- Foot at each end of a drone's two landing skids: it softens touchdown and keeps the metal off the ground.
- The skid is a plain 16 mm tube. Datum: its open end.
- A clamp on the same tube, 21 mm across, begins 123 mm from the datum. It must not touch flat ground.
- In a hard landing each foot takes about 74 N.
- A worn foot is replaced in the field, without tools or glue.
- Wet grass, gravel and concrete.
- 800 a year.

It must yield, grip a smooth tube and come off by hand, so it is a moulded foam sleeve. The bore is 15 mm on a 16 mm tube. That 1 mm of stretch holds it, and the mouth opens to 17.2 mm so that it starts easily.

The outside is 32 mm, which puts 8 mm of foam under the tube. The clamp's underside is then 5.5 mm above flat ground, and that much squeeze is left before it touches.

The pad is 60 mm long: 55 mm on the tube and 5 mm beyond it, closed, so the tube's edge cannot dig in and mud stays out. The end has a 4 mm radius, to slide over stones. Toward the mouth the body tapers to 22.4 mm. A shallow groove runs round it 17 to 19 mm from the tube's end. It is foamed round a mandrel, which is drawn out before the mould opens.

CAD program (FreeCAD, mm):

```python
"""Skid pad. z = 0 at the skid tube's end; it is stretched on along -z."""

import math

import FreeCAD as App
import Part
from FreeCAD import Vector

SKID_D = 16
PAD_D, PAD_L, PAD_END, PAD_BORE = 32, 60, 5, 15


def outline(points):
    """A polygon in x and z. A third number at a corner is its radius."""
    corners = [(Vector(p[0], 0, p[1]), p[2] if len(p) > 2 else 0) for p in points]
    edges = []
    ends = []
    for i, (corner, radius) in enumerate(corners):
        if not radius:
            ends.append((corner, corner))
            edges.append(None)
            continue
        back = (corners[i - 1][0] - corner).normalize()
        ahead = (corners[(i + 1) % len(corners)][0] - corner).normalize()
        half = back.getAngle(ahead) / 2
        length = radius / math.tan(half)
        middle = (back + ahead).normalize() * (radius / math.sin(half) - radius)
        start, end = corner + back * length, corner + ahead * length
        ends.append((start, end))
        edges.append(Part.Arc(start, corner + middle, end).toShape())

    path = []
    for i, arc in enumerate(edges):
        if arc:
            path.append(arc)
        path.append(Part.LineSegment(ends[i][1], ends[(i + 1) % len(ends)][0]).toShape())
    return Part.Face(Part.Wire(path))


r, mouth = PAD_D / 2, PAD_END - PAD_L
pad = outline([(0, PAD_END), (r, PAD_END, 4), (r, -16, 0.8), (r - 1.5, -17), (r - 1.5, -19), (r - 0.5, -20, 0.8), (r - 1.5, -36, 10), (11.2, mouth, 1),
               (SKID_D / 2 + 0.6, mouth), (PAD_BORE / 2, mouth + 2), (PAD_BORE / 2, 0), (0, 0)]).revolve(Vector(0, 0, 0), Vector(0, 0, 1), 360)

result = pad
Part.show(result)
```
